A rubber wiper at the end of a rail guide block needs a stiff backing, 200,000 a year. The backing lies against a plastic cap 42.5 mm wide that reaches from 4.8 to 29.3 mm above the rail's foot. It is clamped under a scraper by two M2 screws at (±19, 13.9), about 375 N each, and an M6 plug at (0, 24.5); two 1.9 mm pegs at (±14.8, 18.1) carry it while the wiper is centred on the rail. The rail, 20 mm wide and 17.5 mm high with a 13.4 mm waist, runs through without touching it, and oily mist and grease reach it.

Clamping must not distort the wiper, so the backing is flat steel, 1 mm thick. DC01 blanks cleanly, and a phosphate coat lets the rubber bond to it.

The outline is a rectangle of the cap's width and height, with 1 mm corners. The opening follows the rail at 0.6 mm distance, close enough to support the rubber near its working edge, yet clear of the rail after centring.

All holes have play for that centring: 2.4 mm for the M2 screws, 2.2 mm for the pegs and 6.4 mm for the plug. The narrowest web, outside the M2 holes, is 21.25 - 19 - 1.2 = 1.05 mm. That is just over one sheet thickness, so the holes can be pierced in the same die that blanks the outline.

The part in CadQuery (millimetres):

```python
"""Seal plate."""

import cadquery as cq

RAIL_X, RAIL_TOP_Z, RAIL_CHAMFER = 10, 17.5, 2.8
WAIST_X, WAIST_LOW_Z = 6.7, 7.3
HEAD_Z = 13.9  # middle of the rail's head, midway between the ball rows
END_X, END_TOP_Z, END_CORNER = 21.25, 29.3, 1
CAP_LOW_Z = 4.8
SCREW_X, SCREW_HOLE = 19, 2.4
PIN_X = 14.8
PIN_Z = 18.1
PIN_HOLE = 2.2
PORT_Z = 24.5
PORT_HOLE = 6.4
PLATE_T, PLATE_GAP = 1, 0.6  # the steel behind the rubber


def pair(x, z):
    return [(-x, z), (x, z)]


def symmetric(half):
    """A closed outline from its right half, given from the bottom upward."""
    return half + [(-x, z) for x, z in reversed(half)]


END_SCREWS = pair(SCREW_X, HEAD_Z)
PINS = pair(PIN_X, PIN_Z)
END_HOLES = [(SCREW_HOLE, END_SCREWS), (PIN_HOLE, PINS), (PORT_HOLE, [(0, PORT_Z)])]


def rail_section(gap):
    """The rail's section, grown by gap."""
    neck = RAIL_X - WAIST_X
    land = RAIL_TOP_Z - RAIL_CHAMFER - HEAD_Z
    half = [(RAIL_X, -10), (RAIL_X, WAIST_LOW_Z - neck), (WAIST_X, WAIST_LOW_Z), (WAIST_X, HEAD_Z - land - neck),
            (RAIL_X, HEAD_Z - land), (RAIL_X, HEAD_Z + land), (RAIL_X - RAIL_CHAMFER, RAIL_TOP_Z)]
    return cq.Workplane("XY").polyline(symmetric(half)).close().offset2D(gap, "intersection")


plate = (
    cq.Workplane("XY")
    .center(0, (END_TOP_Z + CAP_LOW_Z) / 2)
    .rect(2 * END_X, END_TOP_Z - CAP_LOW_Z)
    .extrude(PLATE_T)
    .edges("|Z")
    .fillet(END_CORNER)
    .cut(rail_section(PLATE_GAP).extrude(PLATE_T))
)
for d, places in END_HOLES:
    plate = plate.cut(cq.Workplane("XY").pushPoints(places).circle(d / 2).extrude(PLATE_T))

result = plate
```
